One conductor in a relay socket takes 12 A from a wire clamp down to a relay contact. Millimetres, on the socket's left: x outwards from the midplane, y from the lower end, z from the back.

Requirements:
- Clamp: the screw's tip bears at x 9.5, y 54.6, z 50. A cage, 3.6 wide inside and 4.4 long, lifts the wire against the other face at z 49. The wire comes from greater y and must stop about 7 in.
- Contact: two tails, 3 wide and 1.0 apart, are welded on at x 6.6, y 44.5, z 14.8 to 17.5.
- Way down: between walls at y 51.2 and 52.3. A housing rib at x 5.4 to 6.8, slotted below z 47.8, can take the wire's pull.
- An insulating support lies at z 13: two ribs, 1 thick, at y 46.2 and 50.4. Their middles stand higher, out to x 3.7.
- Loads: 40 N from the driver, 50 N from the wire.
- 500,000 a year.

The tails fix the thickness at 1 mm, and one bent strip can make the whole path without a joint. It is stamped and folded in a progressive die from half-hard C260 brass, then tinned, with inside radii of 0.8 mm.

The leg and run are 4.5 mm wide: 12/4.5 = 2.7 A/mm². Their 49 mm or so adds 49 × 6.2 × 10⁻⁵/4.5 = 0.7 mΩ, about 0.1 W.

The clamp lies further out than the contact, so a yoke 7.35 mm wide joins the two lines. It sits in the slotted rib, where a pull on the wire ends before it reaches the contact.

The tongue is 3.3 mm wide to pass inside the cage. A 40 N push at the screw bends its root to 40 × 2.9/0.55 = 211 MPa. Half-hard C260 yields at about 360 MPa and holds; soft brass, at 150 or less, would bend. Two grooves, 0.2 mm deep, bite the wire, and the leg behind the tongue is the wire's stop.

The part in build123d (millimetres):

```python
"""Strip 42, drawn with x outwards, then mirrored to the socket's left, where x is negative."""

from build123d import *

LEFT, RIGHT = SIDES = (-1, 1)
HALF = 13.5
LENGTH = 77.7
DECK = 28.5
TIER_PITCH = 8.7
TIER_RISE = 18.5
HEIGHT = 61
SCREW_X = 9.5
SCREW_INSET = 5.7
NC, NO, COMMON = TIERS = [(LENGTH - SCREW_INSET - (2 - i) * TIER_PITCH, HEIGHT - i * TIER_RISE) for i in range(3)]
COIL = (SCREW_INSET, DECK)
TERMINAL_ROWS = [(NC, 1), (NO, 1), (COMMON, 1), (COIL, -1)]  # with the way that their wire entries face
HEAD_SINK = 2
CELL_BACK = 3.4
CELL_REACH = 4
NC_ROW = 44.5
NO_ROW = NC_ROW - 4.1
COMMON_ROW = NO_ROW - 6.3
COIL_ROW = COMMON_ROW - 6.35
ROWS = (NC_ROW, NO_ROW, COMMON_ROW, COIL_ROW)
MODULE_PINS = [(-3.9, 17.1), (3.9, 17.1), (1.5, 13.1)]
HEAD_H = 2
SHANK_L = 7
HEAD_DEPTH = HEAD_SINK + HEAD_H
STRIP_T, STRIP_R, CORNER_R = 1, 0.8, 0.4
RUN_X = (3.8, 8.3)
RUN_ZS = NC_RUN_Z, NO_RUN_Z, COMMON_RUN_Z, COIL_RUN_Z = (14, 11, 7.5, 12)  # their front faces
TONGUE_W, TONGUE_TIP = 3.3, 2.3
TONGUE_X = [SCREW_X + side * TONGUE_W / 2 for side in SIDES]
TONGUE_DEPTH = HEAD_DEPTH + SHANK_L
SERRATIONS, SERRATION = (1.1, 2.9), (1.8, 0.3, 0.2)  # grooves that bite the wire: from the tongue's tip, and their size
SHOULDER = STRIP_T / 2 + STRIP_R + CORNER_R
YOKE_L = 4.5  # the wide top of the leg, which joins the tongue to the run and sits in the guide rib's slot
YOKE_FOOT = SHOULDER + STRIP_T  # on the short legs it goes on round the bend
COIL_RUN_X, COIL_ANCHOR_Y = (5.7, RUN_X[1]), 26  # the coil strips are narrower up to a shoulder that takes the wire's pull
MODULE_JAWS = (0.4, 1.6, 0.4, 1)  # small contacts on the coil strips only: stock, width, gap at rest, lip
BAND = (4.2, 6.1)
JAW_BEND = 2  # inner radius, in thicknesses
CONTACT_Z = NC_RUN_Z + STRIP_R
BAND_Z = [CONTACT_Z + z for z in BAND]


def span(us, vs, radius=0, mode=Mode.ADD):
    """A rectangle between two pairs of coordinates."""
    size = abs(us[1] - us[0]), abs(vs[1] - vs[0])
    with Locations((sum(us) / 2, sum(vs) / 2)):
        RectangleRounded(*size, radius, mode=mode) if radius else Rectangle(*size, mode=mode)


def folded(path, width, thickness, radius, plane=Plane.YZ):
    """Adds a strip that is bent along this centre line in the plane."""
    with BuildLine(plane) as line:
        FilletPolyline(*path, radius=radius + thickness / 2)
    spine = line.wire()
    with BuildSketch(Plane(spine @ 0, x_dir=plane.z_dir, z_dir=spine % 0)) as section:
        Rectangle(width, thickness)
    sweep(section.sketch, spine)


def strip_path(level):
    """Tongue, leg, run, and the riser that carries the contact."""
    (y, face), way = TERMINAL_ROWS[level]
    leg, tongue, run = y - way * (CELL_BACK - STRIP_T / 2), face - TONGUE_DEPTH - STRIP_T / 2, RUN_ZS[level] - STRIP_T / 2
    return [(y + way * TONGUE_TIP, tongue), (leg, tongue), (leg, run), (ROWS[level], run), (ROWS[level], BAND_Z[0])]


def module_tabs(side):
    """The risers for this side's module contacts, each as (its ends in y, its centre line in x and z), drawn on the right."""
    stock, width, *_ = MODULE_JAWS
    run = COIL_RUN_Z - STRIP_T / 2
    return [((y - width / 2, y + width / 2 + (JAW_BEND + 1) * stock), [(COIL_RUN_X[0], run), (abs(x), run), (abs(x), BAND_Z[0])])
            for x, y in MODULE_PINS[::-1] if side * x > 0]


level = 0
side = LEFT

(y, face), way = TERMINAL_ROWS[level]
(tip, tongue), (leg, _), *_ = path = strip_path(level)
with BuildPart() as strip:
    folded(path, TONGUE_X[1] - RUN_X[0], STRIP_T, STRIP_R, Plane.YZ.offset((RUN_X[0] + TONGUE_X[1]) / 2))
    # The yoke keeps the full width; the tongue lies outboard, all else inboard
    with BuildSketch(Plane.XZ.offset(-y)) as cut:
        span((0, TONGUE_X[0]), (tongue - SHOULDER, HEIGHT), CORNER_R)
    extrude(cut.sketch, amount=CELL_REACH, both=True, mode=Mode.SUBTRACT)
    with BuildSketch(Plane.XZ if face > DECK else Plane.XY) as cut:
        span((RUN_X[1], HALF), (0, tongue - SHOULDER - YOKE_L) if face > DECK else (leg - way * YOKE_FOOT, leg - way * LENGTH), CORNER_R)
    extrude(cut.sketch, amount=LENGTH, both=True, mode=Mode.SUBTRACT)
    with Locations(*[(SCREW_X, tip - way * back, tongue - STRIP_T / 2) for back in SERRATIONS]):
        Box(*SERRATION, align=(Align.CENTER, Align.CENTER, Align.MIN), mode=Mode.SUBTRACT)
    if (y, face) == COIL:
        with BuildSketch() as cut:
            span((0, COIL_RUN_X[0]), (leg + YOKE_FOOT, COIL_ANCHOR_Y), CORNER_R)
        extrude(cut.sketch, amount=DECK, mode=Mode.SUBTRACT)
        for ys, tab in module_tabs(side):
            folded(tab, ys[1] - ys[0], STRIP_T, STRIP_R, Plane.XZ.offset(-sum(ys) / 2))

result = strip.part if side == RIGHT else strip.part.mirror(Plane.YZ)
```
